The tilt motor of a camera gimbal is carried at the front end of a carbon fork tube. This part joins motor and tube.

Datum: the tilt axis, in the motor's mounting face. x points outboard into the motor, y to the rear.
- Motor: 64 mm in diameter. A round step, 51 mm across and 3.5 mm high, stands inboard of the face. Four M3 screws on a 57 mm circle, at 45° to y, enter from inboard.
- Tube: 25 mm outside, 23 mm inside, parallel to y at x = 15. It starts behind the motor. Its front end comes with a notch for a 3 mm key, 3.05 mm wide and 4.5 mm deep, in the wall that faces inboard.
- More than 32 mm from the axis, nothing may stand more than 6 mm inboard of the face, where clamp levers move.
- Loads: 37 N of camera weight at x = −10.5, and 1.5 N m of motor torque about the tilt axis. The tube must not turn in the joint.
- One per gimbal, 300 a year.

The camera's weight acts 25.5 mm inboard of the tube, so it twists the joint by 37 × 0.0255 = 0.94 N m. The joint therefore needs a key as well as a grip.

A 4 mm plate with a 51.05 mm bore fits over the motor's step and centres it. Only a narrow ring and four bosses surround the bore, because the motor's own face backs them. The plate runs back into a sleeve for the tube. The sleeve starts at y = 35, 3 mm behind the motor's rim.

The tube is bonded in a 25.2 mm bore, 22 mm deep, with 0.1 mm for epoxy all round. It stops on a lip with a 20 mm opening. The sleeve's wall is 1.7 mm. A 3 mm dowel, pressed in from the plate's side, stands in the notch in the tube's wall. At 12.5 mm radius it would take 75 N if the bond let go.

I mill it in one piece from 6061, so bore and sleeve stay square to each other.

The part in OpenSCAD (millimetres):

```openscad
// Tilt motor mount.

$fn = 192;

TILT_FACE_X = 130.5;
GLUE = 0.05;
PRESS = 0.02;
BOND = 0.2;  // on the diameter of a carbon tube: a line of 0.1, which glass beads in the epoxy keep
LEAD = 0.3;  // lead-in chamfer
DOWEL_D = 3;
DOWEL_L = 8;
CLEAR_3 = 3.4;
BLEND = 3.2;
BIG_TUBE = 25;
SLEEVE_R = 14.3;
KEY_Y = 3;
STEP_D = 51;
BELL_FACE = -10.5;
MOUNT_PCD = 57;
FORK_X = 156;
MOUNT_T = 4;
front = 35;
floor_y = 38;
mouth = 60;
eps = 0.01;

// Rotations that point a hole along an axis
TO_X = [0, 90, 0];
TO_MINUS_X = [0, -90, 0];
TO_MINUS_Y = [90, 0, 0];

function polar(r, angle) = [r * cos(angle), r * sin(angle)];

MOUNT_HOLES = [for (k = [0:3]) polar(MOUNT_PCD / 2, 45 + 90 * k)];

BELL_X = TILT_FACE_X - BELL_FACE;
reach = FORK_X - BELL_X;
lug = MOUNT_HOLES[0][0];

module hole(at, along, d, depth, lead = 0) {
    translate(at) rotate(along) {
        translate([0, 0, -eps])
            cylinder(d = d, h = depth + eps);
        if (lead > 0)
            translate([0, 0, -eps])
                cylinder(r1 = d / 2 + lead + eps, r2 = d / 2, h = lead + eps);
    }
}

// Drawn with y and z as its axes
module plate() {
    // round the inside corners around the lugs
    offset(r = -BLEND) offset(delta = BLEND) {
        circle(STEP_D / 2 + 2.2);
        for (p = MOUNT_HOLES)
            translate(p) circle(3.8);
        polygon([
            [lug, -lug - 3.8],
            [front + 4, -SLEEVE_R],
            [front + 4, SLEEVE_R],
            [lug, lug + 3.8]
        ]);
    }
    translate([front, -SLEEVE_R])
        square([mouth - front, 2 * SLEEVE_R]);
}

// Drawn with x and z as its axes; the root reaches 1 into the plate
module sleeve() {
    translate([-1, -SLEEVE_R])
        square([reach + 1, 2 * SLEEVE_R]);
    translate([reach, 0])
        circle(SLEEVE_R);
}

// origin on the tilt axis, in the face of the end bell
module mount() {
    difference() {
        union() {
            translate([-MOUNT_T, 0, 0])
                rotate([90, 0, 90])
                    linear_extrude(MOUNT_T) plate();
            translate([0, mouth, 0])
                rotate([90, 0, 0])
                    linear_extrude(mouth - front) sleeve();
        }
        hole([0, 0, 0], TO_MINUS_X, STEP_D + GLUE, MOUNT_T + eps, LEAD);
        hole([reach, mouth, 0], TO_MINUS_Y, BIG_TUBE + BOND, mouth - floor_y, LEAD);
        hole([-MOUNT_T, floor_y + KEY_Y, 0], TO_X, DOWEL_D - PRESS, DOWEL_L + 1);
        hole([reach, mouth, 0], TO_MINUS_Y, 20, mouth - front + eps);
        for (p = MOUNT_HOLES)
            hole([0, p[0], p[1]], TO_MINUS_X, CLEAR_3, MOUNT_T + eps);
    }
}

mount();
```
